Design the propeller for those rotors of a six-rotor parcel aircraft that turn anticlockwise seen from above, 600 a year. It must lift 12.6 N in hover at about 4,350 rpm and 24 N at 6,000 rpm, with at most 0.55 N m from the motor. The motor offers a flat seat 20 mm across with a 4 mm shaft standing 5 mm proud and three M3 threads on a 12 mm circle; its 41 mm bell lies 1.3 mm behind the seat. In two places the motor is below the propeller and in one above it, so either face of the hub must fit. The next shaft, with a propeller of the same size, is 374 mm away. It flies in light rain from −10 to 45 °C.

Two equal discs 374 mm apart allow at most 187 mm radius. I take 183 mm, which leaves 8 mm between tips.

In hover air passes the disc at about 7 m/s. At 70 mm radius the blade moves at 32 m/s, so the air arrives at 12°; at the tip it is 5°. Pitch angles of 19° and 9° leave the blade a working angle of 7° falling to 4°. The widest chord, 36 mm, is at 70 mm.

Three blades share 24 N. With 8 N acting at 128 mm, the root beside the hub bears 8 × 116 = 930 N mm on about 17 mm³, or 55 MPa; its own pull of 310 N on 37 mm² adds 8. PA6-GF30 suits that, and moulding repeats the twisted shape. But a sharp corner at the hub would be too much for it. On the blade's underside, which the lift stretches, it would about double the 63 MPa to some 125, and moist PA6-GF30 breaks at about 100. So that corner has a radius of 1.5 mm, which brings the peak to about 80 MPa; the hub stands at least 1.7 mm below the blade there, so the radius fits. It ends about 0.3 mm short of the blade's thin edges. There the stress is only some 35 MPa, and even doubled it stays near 70.

The hub is 24 mm across and 7 mm high, flat on both faces, with its holes right through, so it seats either way up. Three pockets between the screws keep its wall even for moulding. Screw holes and pockets widen toward one face so that the cores draw.

CAD program (CadQuery, mm):

```python
"""Propeller CCW."""

import math
import cadquery as cq

PROP_PCD = 12
SHAFT_D = 4
HUB_D, HUB_H, BLADE_EDGE = 24, 7, 0.8
BLADE_ROWS = [(9, 13, 10, 4.4), (24, 15, 19, 4.1), (44, 27, 23, 3.0), (70, 36, 19, 2.4), (100, 33, 15, 2.0),
              (135, 26, 12, 1.6), (165, 18, 10, 1.3), (183, 9, 9, 1.1)]  # radius, chord, pitch angle, thickness
CAMBER, BLADE_STATIONS = 0.04, [0, 0.2, 0.45, 0.7, 0.9, 1]
ROOT_R, ROOT_BITE = 1.5, 0.05  # radius under the blade's root, and how far it runs into the blade

PROP_SCREWS = [(PROP_PCD / 2 * math.cos(math.radians(120 * k)), PROP_PCD / 2 * math.sin(math.radians(120 * k))) for k in range(3)]


def turned(profile):
    """A solid of revolution about z from its (radius, z) corners."""
    return cq.Workplane("XZ").polyline(profile).close().revolve(360, (0, 0, 0), (0, 1, 0))


def blade_line(row, hand, face):
    """Points across a blade from trailing to leading edge: on its back (1), camber line (0) or face (-1)."""
    r, chord, pitch, thick = row
    points, drop = [], max(0, chord / 2 * math.sin(math.radians(pitch)) - HUB_H / 2 + 1.7)  # the blade stays under the hub's top
    for f in BLADE_STATIONS:
        belly = math.sin(math.pi * f**1.6)
        along = (f - 0.5) * chord
        rise = CAMBER * chord * belly + face * (BLADE_EDGE + (thick - BLADE_EDGE) * belly) / 2
        points.append(cq.Vector(r, hand * along * math.cos(math.radians(pitch)), along * math.sin(math.radians(pitch)) + rise - drop))
    return points


def closest(shapes, *point):
    """The shape that comes nearest to a point."""
    vertex = cq.Vertex.makeVertex(*point)
    return min(shapes, key=lambda shape: shape.distance(vertex))


def root_round(blank):
    """Fills the corner between the hub and the underside of the blade on +x, which the lift stretches."""
    corner = closest(blank.edges().vals(), HUB_D / 2, 0, -1)
    underside = closest(blank.faces().vals(), HUB_D / 2 + 5, 0, -HUB_H / 2)
    out, sections = ROOT_R - 3 * ROOT_BITE, []  # deeper into the hub, whose wall is drafted
    for k in range(9):
        at = corner.positionAt(0.02 + 0.12 * k)
        normal = underside.normalAt(at)
        slope = math.atan(-normal.x / normal.z)
        centre = at + cq.Vector(out, 0, out * math.tan(slope) - (ROOT_R - ROOT_BITE) / math.cos(slope))
        arc = [centre + cq.Vector(ROOT_R * math.cos(a), 0, ROOT_R * math.sin(a)) for a in (math.pi / 2 + slope, 3 * math.pi / 4 + slope / 2, math.pi)]
        inside = at + cq.Vector(-0.5, 0, 0.3)
        sections.append(cq.Wire.assembleEdges([
            cq.Edge.makeThreePointArc(*arc),
            cq.Edge.makeLine(arc[2], inside),
            cq.Edge.makeLine(inside, arc[0]),
        ]))
    return cq.Workplane(obj=cq.Solid.makeLoft(sections))


def propeller_blank(hand):
    """Hub and three blades, before the holes."""
    sections = []
    for row in BLADE_ROWS:
        back, face = blade_line(row, hand, 1), blade_line(row, hand, -1)
        curves = [cq.Edge.makeSpline(side, parameters=BLADE_STATIONS) for side in (back, face)]
        sections.append(cq.Wire.assembleEdges([
            curves[0],
            cq.Edge.makeLine(back[-1], face[-1]),
            curves[1],
            cq.Edge.makeLine(face[0], back[0]),
        ]))
    blade = cq.Workplane(obj=cq.Solid.makeLoft(sections))
    hub = turned([(0, -HUB_H / 2), (HUB_D / 2 - 0.1, -HUB_H / 2), (HUB_D / 2, -2), (HUB_D / 2, 0.9), (HUB_D / 2 - 0.1, HUB_H / 2), (0, HUB_H / 2)])
    blank = hub.rotate((0, 0, 0), (0, 0, 1), 60)
    for k in range(3):
        blank = blank.union(blade.rotate((0, 0, 0), (0, 0, 1), 120 * k))
    filling = root_round(blank)
    for k in range(3):
        blank = blank.union(filling.rotate((0, 0, 0), (0, 0, 1), 120 * k))
    return blank


def hub_cores():
    """Screw holes and the pockets that keep the hub's wall even, all drafted toward its top."""
    screw = cq.Solid.makeCone(1.6, 1.7, HUB_H, cq.Vector(0, 0, -HUB_H / 2))
    pocket = cq.Solid.makeCone(2.4, 2.6, HUB_H - 2, cq.Vector(0, 0, 2 - HUB_H / 2))
    screws = cq.Workplane("XY").pushPoints(PROP_SCREWS).eachpoint(lambda loc: screw.moved(loc))
    pockets = cq.Workplane("XY").polarArray(7, 60, 360, 3).eachpoint(lambda loc: pocket.moved(loc))
    return screws.add(pockets)


hand = 1

blank, cores = propeller_blank(hand), hub_cores()
shaft = cq.Workplane("XY").circle(SHAFT_D / 2).extrude(HUB_H, both=True)

result = blank.cut(cores).cut(shaft)
```
